- Job: join a drone's landing leg to the middle of its skid, so that both can be taken apart with hand tools.
- Leg: carbon tube, 16 mm outside, 14 mm inside.
- Skid: carbon tube, 10 mm outside, running straight through. The two axes cross at 90°; their crossing is the datum.
- Foam sleeves on the skid begin 41 mm to each side of the datum.
- The floor is 10.5 mm below the skid's axis, and the leg leans 18° from upright across the skid. The joint must not touch the floor.
- Hard landing: 150 N upward, at worst centred on one sleeve, 89 mm from the leg. That makes 13 N·m in the plane of the tubes and, because the leg leans, 4.1 N·m about the leg's axis.
- The skid must neither slide nor turn.
- Wet grass, -10 to 45 °C.

The yearly need is 20,000.

One slit moulding clamps both tubes, which saves a second clamp and keeps the angle exact. It is injection moulded in glass-filled nylon, parted in the plane of the two axes, with slides for the bores and the slit.

The leg is held over about 25 mm and the skid over about 39 mm, to resist the 13 N·m. A 2 mm shoulder carries the end of the leg's 1 mm wall, so landing force along the leg does not depend on friction.

Four M2.5 screws draw the slit shut, with about 500 N each at 0.25 N·m. The upper pair stands 11.6 mm from the leg's axis, leaving about 2 mm between hole and bore. Deep 14 mm bosses let these screws pull the collar round the tube instead of bending it. Hexagonal pockets hold the nuts.

A fifth screw, M2.5 x 25, crosses the collar and the leg, square to the plane of the tubes and 18 mm up the leg from the datum. It keeps the leg from turning in a hard landing, for which friction is too weak: against the 4.1 N·m about the leg's axis, the upper pair, pressing with 1000 N from each side at a friction of 0.2, holds 2 × 0.2 × 1000 N × 8 mm = 3.2 N·m, which is 0.9 N·m short. The cross screw takes the whole 4.1 N·m with about 270 N at each wall of the leg, 15 mm apart. Two low bosses on the collar give its head and its lock nut flat seats, 20.3 mm apart. It is tightened last, and only until both touch, so that it doesn't crush the tube.

The leg's designer is asked for a 2.6 mm hole through both walls, 11.5 mm from the leg's lower end. It is drilled through the collar's own 2.6 mm holes, with the leg clamped on its shoulder, so that the holes line up and the shoulder still carries the landing force. The same 4.1 N·m goes on up the leg, and the designer of its upper clamp is asked to hold that too.

Below the skid the wall is 2 mm, a radius of 7 mm, which leaves 3.5 mm above the floor. Collar stress at the screw bosses still needs a test.

CAD program (FreeCAD, mm):

```python
"""Tee."""

import math
import FreeCAD as App
import Part
from FreeCAD import Vector


def tan(angle):
    return math.tan(math.radians(angle))


SIDES = (1, -1)
DRAFT = 0.75
LEAD_IN = 0.4
SCREW_HOLE = 2.9
SPOT_FACE_D = 5.1
NUT_TRAP_AF = 5.15
LEG_D = 16
SKID_D = 10
CLAMP_GRIP = 7.2  # from the head of a clamp screw (tightened to 0.25 N m) to its nut; the tip stands two pitches past the nylon ring
CLAMP_PLAY = 0.04  # room in a seat before it is drawn shut
TEE_L, TEE_H, TEE_WALL, TEE_WEB, TEE_BOSS_D, TEE_BLEND = 40, 32, 2, 3.5, 9.4, 3
TEE_SEAT, TEE_SHOULDER, TEE_SLIT, TEE_BOSS_BLEND = 6.5, 2, 1.3, 1
TEE_SKID_SCREW, TEE_SKID_BOSS_L = (13.6, 9.5), 11
TEE_LEG_SCREW, TEE_LEG_BOSS_L = (11.6, 26), 14  # close to the tube, in deep bosses, so that the collar is pulled and not bent
TEE_CROSS_AT, TEE_CROSS_HOLE, TEE_CROSS_BOSS_D, TEE_CROSS_GRIP = 18, 2.6, 7, 20.3  # an M2.5 x 25 through collar and leg, which keeps the leg from turning
TEE_PINCHES = [App.Placement(Vector(s * x, y, CLAMP_GRIP / 2), App.Rotation(Vector(0, 0, 1), 90))
               for s in SIDES for x, y in (TEE_SKID_SCREW, TEE_LEG_SCREW)]

ORIGIN = Vector(0, 0, 0)
X, Y, Z = Vector(1, 0, 0), Vector(0, 1, 0), Vector(0, 0, 1)


def polygon(points, z=0):
    """Closed wire through (x, y) points at height z."""
    corners = [Vector(x, y, z) for x, y in points]
    return Part.makePolygon(corners + corners[:1])


def inset(points, distance):
    """Corners of a convex counterclockwise polygon with its sides moved inward."""
    moved = []
    for i, (x, y) in enumerate(points):
        before, after = points[i - 1], points[(i + 1) % len(points)]
        a = Vector(before[1] - y, x - before[0], 0).normalize()
        b = Vector(y - after[1], after[0] - x, 0).normalize()
        shift = (a + b) * (distance / (1 + a.dot(b)))
        moved.append((x + shift.x, y + shift.y))
    return moved


def slot(x, y, r, z):
    """Slot outline with its end centres at (-x, y) and (x, y)."""
    return Part.Wire([
        Part.LineSegment(Vector(-x, y - r, z), Vector(x, y - r, z)).toShape(),
        Part.Arc(Vector(x, y - r, z), Vector(x + r, y, z), Vector(x, y + r, z)).toShape(),
        Part.LineSegment(Vector(x, y + r, z), Vector(-x, y + r, z)).toShape(),
        Part.Arc(Vector(-x, y + r, z), Vector(-x - r, y, z), Vector(-x, y - r, z)).toShape(),
    ])


def both_sides(half):
    """Join a half that stands on the XY plane, symmetric in x, to its twin below."""
    return half.fuse(half.rotated(ORIGIN, Y, 180))


def slot_boss(screw, length):
    """Boss around a pair of clamp screws, drafted from the XY plane."""
    x, y = screw
    r, h = TEE_BOSS_D / 2, length / 2
    return both_sides(Part.makeLoft([slot(x, y, r, 0), slot(x, y, r - h * tan(1.5), h)], True, True))


def pinch_hole(width):
    """Room for a clamp screw through lugs of that width, along -z from the head's seat at z = 0, and for its nut at the far end."""
    sink = (width - CLAMP_GRIP) / 2
    flare = sink * tan(DRAFT)
    shank = Part.makeCylinder(SCREW_HOLE / 2, CLAMP_GRIP, Vector(0, 0, -CLAMP_GRIP))
    spot_face = Part.makeCone(SPOT_FACE_D / 2, SPOT_FACE_D / 2 + flare, sink)
    hexagons = []
    for flat, z in ((NUT_TRAP_AF / 2, -CLAMP_GRIP), (NUT_TRAP_AF / 2 + flare, -CLAMP_GRIP - sink)):
        r = flat / math.cos(math.radians(30))
        hexagons.append(polygon([(r * math.cos(math.radians(60 * i)), r * math.sin(math.radians(60 * i))) for i in range(6)], z))
    nut_trap = Part.makeLoft(hexagons, True, True)
    return shank.fuse([spot_face, nut_trap])


def tee_leg_room():
    """The leg's seat and the slit, which both open toward the leg."""
    leg = (LEG_D + CLAMP_PLAY) / 2
    seat = Part.Face(polygon([(0, 0), (leg - 2 * TEE_SHOULDER, 0), (leg - TEE_SHOULDER, TEE_SEAT), (leg, TEE_SEAT), (leg, TEE_H - LEAD_IN),
                              (leg + LEAD_IN, TEE_H), (0, TEE_H)])).revolve(ORIGIN, Y, 360)
    mouth = TEE_SLIT / 2 + TEE_H * tan(DRAFT)
    x = -TEE_L / 2
    profile = Part.makePolygon([Vector(x, 0, -TEE_SLIT / 2), Vector(x, TEE_H, -mouth), Vector(x, TEE_H, mouth),
                                Vector(x, 0, TEE_SLIT / 2), Vector(x, 0, -TEE_SLIT / 2)])
    slit = Part.Face(profile).extrude(Vector(TEE_L, 0, 0))
    return seat.fuse(slit)


def make_tee():
    """x is the skid's axis, y the leg's. Four screws draw the slit shut on both tubes, and a fifth crosses the leg."""
    skid, leg = (SKID_D + CLAMP_PLAY) / 2, (LEG_D + CLAMP_PLAY) / 2
    (low_x, low), (high_x, high) = TEE_SKID_SCREW, TEE_LEG_SCREW

    # Collar, with the blend between its cone and its cylinder drawn into the profile
    outer = leg + TEE_WALL
    corner = Vector(outer, TEE_SEAT - TEE_WALL, 0)
    turn = math.atan2(corner.x - (skid + 1), corner.y)
    setback = TEE_BLEND * math.tan(turn / 2)
    start = corner - Vector(math.sin(turn), math.cos(turn), 0) * setback
    end = corner + Vector(0, setback, 0)
    middle = end + Vector(math.cos(turn / 2) - 1, -math.sin(turn / 2), 0) * TEE_BLEND
    sides = Part.makePolygon([end, Vector(outer, TEE_H, 0), Vector(0, TEE_H, 0), ORIGIN, Vector(skid + 1, 0, 0), start])
    collar = Part.Wire([Part.Arc(start, middle, end).toShape()] + sides.Edges)
    tee = Part.Face(collar).revolve(ORIGIN, Y, 360)

    # Leg bosses, blended where they meet the collar's cylinder
    tee = tee.fuse(slot_boss(TEE_LEG_SCREW, TEE_LEG_BOSS_L))
    seams = [e for e in tee.Edges
             if all(abs(math.hypot(v.X, v.Z) - outer) < 1e-3 and abs(v.Y - high) < TEE_BOSS_D / 2 + 1e-3 for v in e.Vertexes)]
    tee = tee.makeFillet(TEE_BOSS_BLEND, seams)

    skid_boss = slot_boss(TEE_SKID_SCREW, TEE_SKID_BOSS_L)
    foot = TEE_L / 2 - 1
    outline = [(-foot, 0), (foot, 0), (foot, low), (high_x, high), (-high_x, high), (-foot, low)]
    web = both_sides(Part.makeLoft([polygon(outline), polygon(inset(outline, TEE_WEB * tan(2)), TEE_WEB)], True, True))
    sleeve = Part.makeCylinder(skid + TEE_WALL, TEE_L, Vector(-TEE_L / 2, 0, 0), X)
    # Flat seats for the cross screw's head and nut
    r, h = TEE_CROSS_BOSS_D / 2, TEE_CROSS_GRIP / 2
    cross_boss = both_sides(Part.makeCone(r, r - h * tan(DRAFT), h, Vector(0, TEE_CROSS_AT, 0)))
    for part in (skid_boss, web, sleeve, cross_boss):
        tee = tee.fuse(part).removeSplitter()

    bore = Part.Face(polygon([(-TEE_L / 2, 0), (TEE_L / 2, 0), (TEE_L / 2, skid + LEAD_IN), (TEE_L / 2 - LEAD_IN, skid), (LEAD_IN - TEE_L / 2, skid),
                              (-TEE_L / 2, skid + LEAD_IN)])).revolve(ORIGIN, X, 360)
    tee = tee.cut(bore)
    tee = tee.cut(tee_leg_room())
    tee = tee.cut(Part.makeCylinder(TEE_CROSS_HOLE / 2, TEE_L, Vector(0, TEE_CROSS_AT, -TEE_L / 2), Z))
    hole = pinch_hole(TEE_LEG_BOSS_L)
    for place in TEE_PINCHES:
        tee = tee.cut(hole.transformed(place.toMatrix()))
    return tee.removeSplitter()


result = make_tee()
Part.show(result)
```
